A robot's elbow joint needs an output piece that joins its reducer to the next link and passes 433 N m at the drive's peak and 500 N m in a stop on the brake. From the face that meets the link: the reducer's output, 96.95 mm across, ends 10 mm below, under a 0.15 mm friction shim, with twelve M5 threads on a 72 mm circle, and its fixed housing begins 14 mm below; the link has a 96 mm recess, 3.5 mm or more deep, and holes for 6 mm dowels at ±54 mm; half-ring clamps grip 45° flanks that run from 126 mm across at 2.5 mm down to 118 at 6.5; a lip seal for 118 mm runs 11.5 mm down, and an O-ring of 118 × 1.5 seals the face. A 30 mm cable tube passes the middle, held by a 45 mm nut; indoors, 60 a year.

The dowels decide the material. At 500 N m each carries 500 / (2 × 0.054) = 4.6 kN, and in a hole 6 mm wide and 6 mm deep that is 129 MPa, in either direction. So the flange is 7075-T6, turned in two set-ups and anodised.

A recess 3.15 mm deep centres it on the reducer and still leaves 1 mm above the fixed housing. A spigot of 95.9 mm, 3 mm high, centres the link. Between them the rim has the 45° flank for the clamps, and the 118 mm neck below it is also the seal's running surface, so no separate sleeve is needed.

Twelve M5 screws sink into counterbores 6 mm deep, clear of both the link and the tube's nut. They keep 6.9 mm of metal under their heads. The O-ring's groove lies outside the dowels, so the dowel holes stay dry. Dowel holes, screw holes and groove are milled from one side, and the dowel holes are held to a position of 0.02 mm, taken from the spigot.

The part in CadQuery (millimetres):

```python
"""Medium output flange. z = 0 is the seat of the reducer's flange on the motor's can; z points to the link, which meets the face at z = 35."""

import cadquery as cq

LEAD, REAM_ROOM = 0.5, 0.6  # lead-in chamfer; drilled depth under a reamed hole
CLEAR = {3: 3.4, 4: 4.5, 5: 5.5, 6: 6.6, 8: 9, 10: 11}
HEAD = {3: 5.5, 4: 7, 5: 8.5, 6: 10, 8: 13, 10: 16}  # ISO 4762
PILOT = 3
PORT_PLAY = 0.1
SHIM_T = 0.15
CORD, CORD_GROOVE_W, CORD_GROOVE_H = 1.5, 2, 1.15  # O-rings between flat faces

rim_d, rim_t, vee, land, port_d, dowel, dowel_r = 126, 10, 4, 2.5, 96, 6, 54  # coupling
out_z, out_d, out_pcd, out_n, out_m = 25, 97, 72, 12, 5  # reducer, size 32
journal, cord_d = 30, 118

mate = out_z + rim_t  # where the output flange meets the next link
neck_d = rim_d - 2 * vee

# Recess on the flexspline, vee rim, spigot for the next link, and the cable tube's seat.
low, top, spigot = out_z - PILOT, mate + PILOT, (port_d - PORT_PLAY) / 2
flange = (
    cq.Workplane("XZ")
    .polyline([
        (journal / 2, out_z + SHIM_T),
        (out_d / 2, out_z + SHIM_T),
        (out_d / 2, low),
        (neck_d / 2, low),
        (neck_d / 2, mate - land - vee),
        (rim_d / 2, mate - land),
        (rim_d / 2, mate),
        (spigot, mate),
        (spigot, top),
        (journal / 2, top),
    ])
    .close()
    .revolve(360, (0, 0, 0), (0, 1, 0))
    .faces("<Z or >Z").edges().chamfer(LEAD)
)
flange = (
    flange.edges("%CIRCLE")
    .edges(cq.selectors.RadiusNthSelector(0))
    .edges("<Z")
    .chamfer(LEAD)
)

# Screws into the reducer's output
flange = (
    flange.faces(">Z").workplane(origin=(0, 0, top))
    .polarArray(out_pcd / 2, 180 / out_n, 360, out_n)
    .cboreHole(CLEAR[out_m], HEAD[out_m] + 0.6, out_m + 1)
)

# Reamed dowel holes, with the drill's core and point below
core, deep = dowel / 2 - 0.04, dowel + REAM_ROOM
dowel_hole = (
    cq.Workplane("XZ")
    .polyline([
        (0, 0),
        (dowel / 2, 0),
        (dowel / 2, -dowel),
        (core, -dowel),
        (core, -deep),
        (0, -deep - 0.6 * core),
    ])
    .close()
    .revolve(360, (0, 0, 0), (0, 1, 0))
)
for x in (dowel_r, -dowel_r):
    flange = flange.cut(dowel_hole.translate((x, 0, mate)))

# The groove for the O-ring
cord_groove = (
    cq.Workplane("XY", origin=(0, 0, mate - CORD_GROOVE_H))
    .circle((cord_d + CORD + CORD_GROOVE_W) / 2)
    .circle((cord_d + CORD - CORD_GROOVE_W) / 2)
    .extrude(CORD_GROOVE_H)
)

result = flange.cut(cord_groove)
```
